A battery's plus pole and its main fuse are joined by this conductor, which also holds the fuse's inner end. It carries 157 A.

All sizes start from the lower face of a standoff insulator, on its axis. x runs toward the fuse, y to the lid, z up.

- Insulator: M6 thread from below, the only fixed support.
- Fuse blade: M8 bolt at x 1.1, z −20. The fuse's body begins 12.5 mm further along x.
- Flexible lead from the pole: M8 bolt at x −72, z −20.

Both M8 joints lie on one plane at y 25.2, are bolted from the lid's side with 12 N m, and have their threads in your part. The insulator's position may be 0.5 mm out. Surfaces between joints need insulation. We build 1,000 a year and want no forming tools.

Both bolted joints share one upright plane, so they belong on one flat arm. Only the insulator needs a second face. The part is a 3 mm copper blank with a single bend: laser cut, folded, tinned, and epoxy coated between the joints.

The arm is 97 × 25 mm: 72 mm from the insulator's line to the pole lead's bolt, plus half a width at each end. Its 75 mm² runs at 2.1 A/mm². It starts 1.5 mm below the bend, so the brake folds only the 25 mm neck.

The short flat leg, 37.7 mm long, hangs on the insulator by a 7.4 mm hole. That gives the M6 screw 0.7 mm all round.

Two reamed 10.5 mm holes take M8 clinch nuts, pressed in after coating. The fuse's hole is 1.1 mm off the leg's centre line, which leaves 1.1 mm between the arm's end and the fuse's body.

The model, in OpenSCAD:

```openscad
// Fuse bar. Hangs on the insulator; its arm reaches the flexible lead from the pole and holds the fuse's inner end.
// The origin here is the brief's point x 0, y 25.2, z -3: on the plane of the M8 joints, level with the leg's lower face.

$fn = 96;
eps = 0.01;

WIDE_CLEAR_M6 = 7.4;  // across bends and welds
CLINCH_HOLE_M8 = 10.5;
DEPTH = 250;
HEIGHT = 705;
SHEET = 2;
UNDER_Y = -DEPTH / 2;
FLOOR_Y = UNDER_Y + SHEET;
CEILING = HEIGHT - SHEET;
CELL_H = 204.6;
POLE_PITCH = 123;
POLE_H = 2.6;
FLOOR_LINER_T = 1;
WALL_LINER_T = 0.5;
CHANNEL = 176;  // takes the longest cell, 174.7, between welded and coated walls
FRAME_W = 30;
ROW_X = FRAME_W / 2 + WALL_LINER_T + CHANNEL / 2;
CELL_Y = FLOOR_Y + FLOOR_LINER_T;
POLE_Y = CELL_Y + CELL_H + POLE_H;  // all bars that are bolted from the lid's side lie on this plane
INNER_X = ROW_X - POLE_PITCH / 2;
PLUS_X = 163;
TERMINAL_PITCH = 120;
BAR_W = 25;
BAR_T = 3;
BAR_CORNER = 3;
INSULATOR_H = 25;
BAR_TOP = CEILING - INSULATOR_H;  // bars under the panel hang from this level
JOINT_Z = BAR_TOP - 20;  // the row of M8 joints that face the lid
FUSE_PITCH = 46.8;
FUSE_ROOM = 24;  // for its body, between the two tabs
FUSE_BAR_X = PLUS_X - BAR_W - FUSE_ROOM;
FUSE_X = (FUSE_BAR_X + PLUS_X) / 2;
FUSE_XS = [FUSE_X - FUSE_PITCH / 2, FUSE_X + FUSE_PITCH / 2];

TAB_DROP = JOINT_Z - (BAR_TOP - BAR_T);

long = POLE_Y - (TERMINAL_PITCH - BAR_W) / 2;
arm = FUSE_BAR_X - INNER_X;
aside = FUSE_XS[0] - FUSE_BAR_X;

function arc(centre, r, from, to, steps = 24) =
    [for (i = [0:steps]) let (a = from + (to - from) * i / steps) centre + r * [cos(a), sin(a)]];

module rounded_rectangle(size, r) {
    offset(r) offset(delta = -r) square(size);
}

// The section of the folded bar, y to the right and z up. The inner radius is the bar's thickness.
module band() {
    centre = [-2 * BAR_T, -BAR_T];
    polygon(concat(
        [[-long - eps, BAR_T]],
        arc(centre, 2 * BAR_T, 90, 0),
        [[0, TAB_DROP], [-BAR_T, TAB_DROP]],
        arc(centre, BAR_T, 0, 90),
        [[-long - eps, 0]]
    ));
}

// A bar that lies on z = 0 and runs to -y. At y = 0 it turns down into the arm.
module tab_bar() {
    intersection() {
        rotate([90, 0, 90])
            linear_extrude(BAR_W + 2, center = true)
                band();
        translate([-BAR_W / 2, -long, TAB_DROP - 1])
            linear_extrude(BAR_T - TAB_DROP + 2)
                rounded_rectangle([BAR_W, long + 2 * BAR_CORNER], BAR_CORNER);
    }
}

module arm_plate() {
    rotate([90, 0, 0])
        linear_extrude(BAR_T)
            translate([-arm - BAR_W / 2, TAB_DROP - BAR_W / 2])
                rounded_rectangle([arm + BAR_W, BAR_W], BAR_CORNER);
}

difference() {
    union() {
        tab_bar();
        arm_plate();
    }

    // M8 clinch nuts
    for (x = [-arm, aside])
        translate([x, eps, TAB_DROP])
            rotate([90, 0, 0])
                cylinder(d = CLINCH_HOLE_M8, h = BAR_T + 2 * eps);

    // M6 screw into the insulator
    translate([0, TERMINAL_PITCH / 2 - POLE_Y, -eps])
        cylinder(d = WIDE_CLEAR_M6, h = BAR_T + 2 * eps);
}
```
